This circuit board carries the radio module (18 x 25.5 mm), charger, amplifier, USB-C socket and power switch of a desk voice assistant, lying flat in a tray; 300 a year. From the middle of the tray's front (x right, y back, mm), the tray is clear from y 2 to 46.5 and x ±17.25 except for 7 mm pillars at x ±17, y 7.5 and 44.6, and for the power switch's knob, which at the board's height reaches forward to y 45.5 between x 3.8 and 13.2. It supports the board on posts at x ±14.7, y 16.5 and 37.6, with 2 mm screws at (-14.7, 37.6) and (14.7, 16.5). The socket, centred at x -7.5, enters the rear wall by 1, so the board goes in 2 further forward and is pushed back; the socket's rear anchor slots end at y 45.6, and a plug pushes with 20 N.

The board is FR4, 1.2 thick, with four etched copper layers for ground and supply planes.

Its outline follows the way it goes in. It is 34 wide, narrowed to 26.4 at both ends, which leaves 0.3 beside the pillars. The front notches end at y 13.2, so with the board 2 forward they still clear the pillars by 0.2. The front edge, at y 4.3, then clears the tray's wall by 0.3.

The rear edge is at y 45.4, which clears the switch's knob by 0.1 but would cut through the socket's rear anchor slots. A tongue at the socket, away from the knob, runs 0.9 further, to 46.3, and leaves 0.7 of laminate behind them.

Two 2.2 holes on a diagonal take the screws, and the other two posts only support. The plug's 20 N acts nearly along the board, so it bends it little.

CAD program (build123d, mm):

```python
"""Main board."""

from build123d import *

DEPTH = 48.5
BOARD_HOLE_D = 2.2
MAIN_W = 34
MAIN_FRONT = 4.3
MAIN_REAR = DEPTH - 3.1
MAIN_T = 1.2
NOTCH_X, NOTCH_FRONT, NOTCH_REAR, BOARD_R = 13.2, 13.2, 40.2, 0.6
TONGUE_W, TONGUE_L = 11.4, 0.9
POST_X, POST_FRONT, POST_REAR = 14.7, 16.5, 37.6
MAIN_SCREWS = [(-POST_X, POST_REAR), (POST_X, POST_FRONT)]
USB_X = -7.5
USB_MOUTH_Y = DEPTH - 1
USB_L = 7.35
USB_Y = USB_MOUTH_Y - USB_L / 2
USB_LEGS, USB_LEG_X, USB_LEG_SLOT = [(-3.105, 1.7), (1.075, 1.4)], 4.32, 0.6

with BuildPart() as board:
    with BuildSketch() as outline:
        with Locations((0, (MAIN_FRONT + MAIN_REAR) / 2)):
            Rectangle(2 * NOTCH_X, MAIN_REAR - MAIN_FRONT)
        with Locations((0, (NOTCH_FRONT + NOTCH_REAR) / 2)):
            Rectangle(MAIN_W, NOTCH_REAR - NOTCH_FRONT)
        tongue = USB_X + TONGUE_W / 2
        Polygon((-NOTCH_X, MAIN_REAR), (tongue + TONGUE_L, MAIN_REAR), (tongue, MAIN_REAR + TONGUE_L), (-NOTCH_X, MAIN_REAR + TONGUE_L), align=None)
        fillet(outline.vertices(), BOARD_R)
        with Locations(*MAIN_SCREWS):
            Circle(BOARD_HOLE_D / 2, mode=Mode.SUBTRACT)
        for y, length in USB_LEGS:
            with Locations((USB_X - USB_LEG_X, USB_Y + y), (USB_X + USB_LEG_X, USB_Y + y)):
                SlotOverall(length, USB_LEG_SLOT, rotation=90, mode=Mode.SUBTRACT)
    extrude(amount=MAIN_T)

result = board.part
```
